- Closes the front of a 40 mm air cylinder, guides and seals its 24 mm rod, and brings air to that end.
- Datum: the face against the barrel, on the axis, forward positive; y across, z up.
- Barrel: an 85 mm square with 12 mm bevels; M6 threads at y ±33, z ±27; air arrives at y -25.8, z 18.5. Its slots are 29 mm wide on top and 8.1 mm in the other three faces; its bore widens to 41.46 mm over the last 2 mm.
- Rod: slides 125 mm at 500 mm/s and swivels. Its shoulder for the customer's arm stands at 81 mm when the rod is in.
- Bought parts to house: bush 24 x 27 x 30, rod seal 24 x 32 x 6.3; against the barrel, O-rings 41.5 x 1.5 for the bore and 5 x 1.5 for the air way.
- Piston: stops at -5.25 mm on an elastic ring 37 x 31 x 7 with a 37.9 mm snap rim; blows of about 4 kN.
- A customer's M45 x 1.5 nut may hold the unit by this end.
- 8 bar, -10 to 60 °C, 1,500 a year.

The cap carries on the barrel's outline, so it is sawn from an extruded 6063-T6 profile and turned. Spigot and bush seat are cut in one chucking, which keeps rod and bore in line.

The body is 34 mm thick, with the M6 heads sunk in its front. A 45 mm nose, with a relief at its root for the M45 x 1.5 thread, ends at 70 mm and leaves 11 mm to the arm's shoulder. The bush starts 5 mm inside the body and runs on into the nose, with the seal in front of it; the seal's 32 mm groove leaves 6.5 mm of nose before the thread is cut.

The air arrives 18.5 mm above the axis, so a cross drilling at that height would miss the 30.4 mm bore. A ring groove of 42 mm diameter meets it and leads the air round the rod. The drilling's mouth is a 3.95 mm seat for a pressed 4 mm ball.

CAD program (CadQuery, mm):

```python
"""Front cap. X runs forward along the axis, and the face against the barrel lies at x = 244."""

import math
import cadquery as cq

bore = 40
edge = 0.5
lead = 0.3
pilot_play = 0.08
drill_angle = 140
clearance_hole = {5: 5.5, 6: 6.6, 8: 8.5}
counterbore = {5: 10.5, 6: 11, 8: 14.5}
head_sink = 0.5
cord, cord_groove_w, cord_groove_depth = 1.5, 2.0, 1.15  # static O-rings
cap_x = 244
nose_x = 278
nose_end = 314
air_d = 4
channel_y, channel_z = -25.8, 18.5  # air way to the front of the piston
channel_ring_d = 5
barrel_w, barrel_bevel = 85, 12
top_slot_w = 29
t_neck = 8.1
flat_depth = 1
tie_y = 33
tie_z = 27
tie_screw = 6
tie_spots = [(sy * tie_y, sz * tie_z) for sy, sz in ((1, 1), (-1, 1), (-1, -1), (1, -1))]
cap_spigot = 3.5
end_ring_d = 41.5
room_d = 30.4
buffer_d = 37
buffer_t = 7
buffer_proud = 1.75
barb, barb_w, barb_play = 0.45, 1, 0.2  # the piston's elastic ring (the buffer) snaps into an undercut
nose_d = 45
nose_relief_d = 42.6
nose_relief_w = 4
plug_x = 262.5
plug_hole = 3.95
plug_depth = 4
cross_d, cross_depth = 3.5, 37
gallery_d, gallery_w = 42, 5
bush_x = 273
bush_len = 30
bush_d = 27
gland_x, gland_w, gland_d, gland_mouth, gland_bore = 305, 6.5, 32, 28.6, 25


def sin(angle):
    return math.sin(math.radians(angle))


def cos(angle):
    return math.cos(math.radians(angle))


def tan(angle):
    return math.tan(math.radians(angle))


def contour(corners, inside=False):
    """Points (x, diameter) of a turned contour, with its corners chamfered."""
    face = 100 if inside else -100
    row = [(corners[0][0], corners[0][1] + face), *corners, (corners[-1][0], corners[-1][1] + face)]
    points = []
    for before, (x, d, *size), after in zip(row, row[1:], row[2:]):
        for other in (before, after) if size else ():
            run = math.hypot(other[0] - x, (other[1] - d) / 2)
            points.append((x + (other[0] - x) * size[0] / run, d + (other[1] - d) * size[0] / run))
        if not size:
            points.append((x, d))
    return points


buffer_seat = buffer_t - buffer_proud
cap_start = cap_x - cap_spigot
cap_swing_d = 2 * math.hypot(barrel_w / 2, barrel_w / 2 - barrel_bevel) + 1
cap_outside = contour([
    (cap_start, bore - pilot_play, lead), (cap_x, bore - pilot_play), (cap_x, cap_swing_d), (nose_x, cap_swing_d), (nose_x, nose_d),
    (nose_end, nose_d, 1)])
cap_inside = contour([
    (cap_start, buffer_d, lead), (cap_start + buffer_seat, buffer_d), (cap_start + buffer_seat, room_d), (bush_x, room_d),
    (bush_x, bush_d, edge), (bush_x + bush_len, bush_d), (bush_x + bush_len, gland_bore), (gland_x, gland_bore), (gland_x, gland_mouth),
    (nose_end, gland_mouth, edge)], True)
cap_undercut = (cap_start + buffer_seat - barb_w - barb_play, cap_start + buffer_seat, buffer_d + 2 * barb + barb_play)
nose_relief = (nose_x, nose_x + nose_relief_w, nose_relief_d)
gallery = (plug_x - gallery_w / 2, plug_x + gallery_w / 2, gallery_d)
gland = (gland_x, gland_x + gland_w, gland_d)
end_groove = (cap_x, cap_x + cord_groove_depth, end_ring_d)


def turned(points):
    """The closed contour of points (x, diameter), revolved about X."""
    return cq.Workplane("XY").polyline([(x, d / 2) for x, d in points]).close().revolve(360, (0, 0, 0), (1, 0, 0))


def turned_groove(groove, mouth_d):
    x0, x1, d = groove
    return turned([(x0, mouth_d), (x0, d), (x1, d), (x1, mouth_d)])


def point_of(d):
    return d / 2 / tan(drill_angle / 2)


def drilled(origin, x_dir, d, depth, above=1):
    """The room of a hole with a drill's point, which runs from origin along the y of a plane parallel to XY."""
    outline = [(0, -above), (d / 2, -above), (d / 2, depth), (0, depth + point_of(d))]
    plane = cq.Plane(origin=origin, xDir=x_dir, normal=(0, 0, 1))
    return cq.Workplane(plane).polyline(outline).close().revolve(360, (0, 0, 0), (0, 1, 0))


channel_seat_d = channel_ring_d + 2 * cord


def profile(top, side):
    """The bevelled square of barrel and cap, with the notch top in its upper face and side in the three others."""
    half, flat = barrel_w / 2, barrel_w / 2 - barrel_bevel
    outline = []
    for quarter, notch in enumerate((top, side, side, side)):
        face = [(flat, half), *notch, *[(-y, z) for y, z in notch[::-1]], (-flat, half)]
        turn = 90 * quarter
        outline += [(round(y * cos(turn) - z * sin(turn), 6), round(y * sin(turn) + z * cos(turn), 6)) for y, z in face]
    return outline


def cap_outline():
    half = barrel_w / 2
    return profile(*[[(width / 2, half), (width / 2, half - flat_depth)] for width in (top_slot_w, t_neck)])


def seam_bevel(x):
    """What breaking the outer edge of the bevelled square at x takes away."""
    seam = cq.Workplane("YZ", origin=(x - edge, 0, 0))
    kept = seam.polyline(profile([], [])).close().extrude(edge, taper=45)
    return seam.rect(barrel_w + 2, barrel_w + 2).extrude(edge).cut(kept)


cap = (
    cq.Workplane("YZ", origin=(cap_start, 0, 0))
    .polyline(cap_outline()).close()
    .extrude(nose_end - cap_start)
    .intersect(turned([*cap_inside, *cap_outside[::-1]]))
    .cut(turned_groove(nose_relief, nose_d + 1))
    .cut(turned_groove(gallery, room_d - 1))
    .cut(turned_groove(gland, gland_mouth - 1))
    .cut(turned_groove(cap_undercut, buffer_d - 1))
    .cut(turned_groove(end_groove, end_ring_d + 2 * cord_groove_w))
    .cut(seam_bevel(nose_x))
)

# tie screws
cap = (
    cap.copyWorkplane(cq.Workplane("YZ", origin=(nose_x, 0, 0)))
    .pushPoints(tie_spots)
    .cboreHole(clearance_hole[tie_screw], counterbore[tie_screw], tie_screw + head_sink)
)

# air way, with the seat of its O-ring
channel_seat = (
    cq.Workplane("YZ", origin=(cap_x, channel_y, channel_z))
    .circle(channel_seat_d / 2)
    .extrude(cord_groove_depth)
)
cap = (
    cap.cut(channel_seat)
    .cut(drilled((cap_x, channel_y, channel_z), (0, -1, 0), air_d, plug_x - cap_x + air_d / 2))
)

# cross hole and its plug
plug_spot = (plug_x, -barrel_w / 2, channel_z)
cap = (
    cap.cut(drilled(plug_spot, (1, 0, 0), plug_hole, plug_depth))
    .cut(drilled(plug_spot, (1, 0, 0), cross_d, cross_depth))
)

result = cap
```
